- Job: closes one cut corner of the eight-sided ring under the deck of an underwater grab.
- Datum: middle of the bar's outer face, at the deck's underside. Right is positive, seen from outside.
- Ends: meets ring bars of 60 mm width and 80 mm height at 135°. The outer face is 509 mm long.
- Above: the deck plate is welded on. Two M8 thruster bolts come 4.4 mm through it at −52 and −185 mm, 22 mm in from the outer face.
- Outside: a propeller cage is held by two M6 screws at +13 and +213 mm, 22 mm below the deck.
- Load: a thruster's 1.2 kN, 185 mm above the deck, and knocks on the cage.
- Seawater to 1,000 m; no trapped air or water.
- 12 a year.

The neighbours set a 60 x 80 mm section and a 22.5° mitre at each end, so I saw the bar from S355 rectangular tube and drill it in a jig.

The wall is 6 mm because the cage screws thread straight into it. One pitch of M6 is 1 mm, so six threads hold, and no nut is needed inside a closed tube.

The thruster bolts would strike the top wall. Two 14 mm holes there give their ends room.

A 12 mm drain in the floor at +130 mm, and a vent high in the inner wall above it, let the sea in and out. Wax goes in the same way after painting. The top holes and the cage threads lie toward opposite ends, so this bar fits only two of the four corners.

CAD program (CadQuery, mm):

```python
"""Deck corner bar mirrored. The origin is the middle of the tube: the outer face lies at y = 30, and the deck's underside at z = 40. In the finished part x runs to the left, seen from outside, so the brief's +13 mm is x = -13."""

import math
import cadquery as cq

T8 = 7.94
BOTH = (-1, 1)
FLOOD = 12  # every tube has a drain at its lowest point and a vent at its top, through which it is waxed inside after painting
HEAD_X, HEAD_Y = 700, 960  # over the flats, from the middle
CROWN_X, CROWN_Y = 340, 600  # the roof's flat top; the head's cut corners begin here too
DECK_Z = 1490
RING_W, TUBE_WALL, TUBE_R = 60, 6, 8  # the wall takes an M6 thread
DECK_RING_H = 80
DECK_T = T8
UNDER_DECK = DECK_Z - DECK_T
DECK_RING_Z = UNDER_DECK - DECK_RING_H / 2
CORNER_N = (CROWN_X + HEAD_Y) / math.sqrt(2)  # a cut corner's face, from the middle
CORNER_M = (HEAD_Y + CROWN_Y - HEAD_X - CROWN_X) / 2 / math.sqrt(2)  # and its own middle, along it
CORNER_L = (HEAD_X - CROWN_X) * math.sqrt(2)
THRUST_N, THRUST_M, THRUST_Z = 827, 177, 1675
FOOT_BOLTS = [(x, z) for x in (-70, 70) for z in (-45, -178)]
CAGE_M = 297
CAGE_HALF = 215
CAGE_SCREW = 100
CAGE_SCREWS_X = [CAGE_M - CORNER_M + s * CAGE_SCREW for s in BOTH]


def sawn_tube(length, w, h, wall):
    """A rectangular tube along x, w across y and h across z, its ends mitred about z; length is that of its outer face."""
    bore = (
        cq.Workplane("YZ")
        .rect(w - 2 * wall, h - 2 * wall)
        .extrude(length / 2 + w, both=True)
        .edges("|X")
        .fillet(TUBE_R - wall)
    )
    outer = length / 2
    inner = outer - w * math.tan(math.radians(22.5))
    mitred = (
        cq.Workplane("XY")
        .polyline([(-inner, -w / 2), (inner, -w / 2), (outer, w / 2), (-outer, w / 2)])
        .close()
        .extrude(h, both=True)
    )
    return (
        cq.Workplane("YZ")
        .rect(w, h)
        .extrude(length / 2 + w, both=True)
        .edges("|X")
        .fillet(TUBE_R)
        .cut(bore)
        .intersect(mitred)
    )


def deck_corner_holes(hand):
    """Threads for a cage, and room for the ends of a pedestal's outer bolts."""
    # a drain in the floor, and a vent at the top of the inner wall
    drain = (
        cq.Workplane("XY", origin=(0, 0, -DECK_RING_H / 2))
        .center(hand * 130, 0)
        .circle(FLOOD / 2)
        .extrude(TUBE_WALL)
    )
    vent = (
        cq.Workplane("XZ", origin=(0, -RING_W / 2, 0))
        .center(hand * 130, (DECK_RING_H - FLOOD) / 2 - TUBE_R - 1)
        .circle(FLOOD / 2)
        .extrude(-TUBE_WALL)
    )
    threads = (
        cq.Workplane("XZ", origin=(0, RING_W / 2, 0))
        .pushPoints([(hand * x, THRUST_Z - CAGE_HALF - DECK_RING_Z) for x in CAGE_SCREWS_X])
        .circle(6 / 2)
        .extrude(TUBE_WALL)
    )
    room = (
        cq.Workplane("XY", origin=(0, 0, DECK_RING_H / 2))
        .pushPoints([(hand * (THRUST_M + z - CORNER_M), THRUST_N + x - CORNER_N + RING_W / 2) for x, z in FOOT_BOLTS if x > 0])
        .circle(14 / 2)
        .extrude(-TUBE_WALL)
    )
    return drain, vent, threads, room


def make_deck_corner_bar(hand):
    bar = sawn_tube(CORNER_L, RING_W, DECK_RING_H, TUBE_WALL)
    for holes in deck_corner_holes(hand):
        bar = bar.cut(holes)
    return bar


result = make_deck_corner_bar(-1)
```
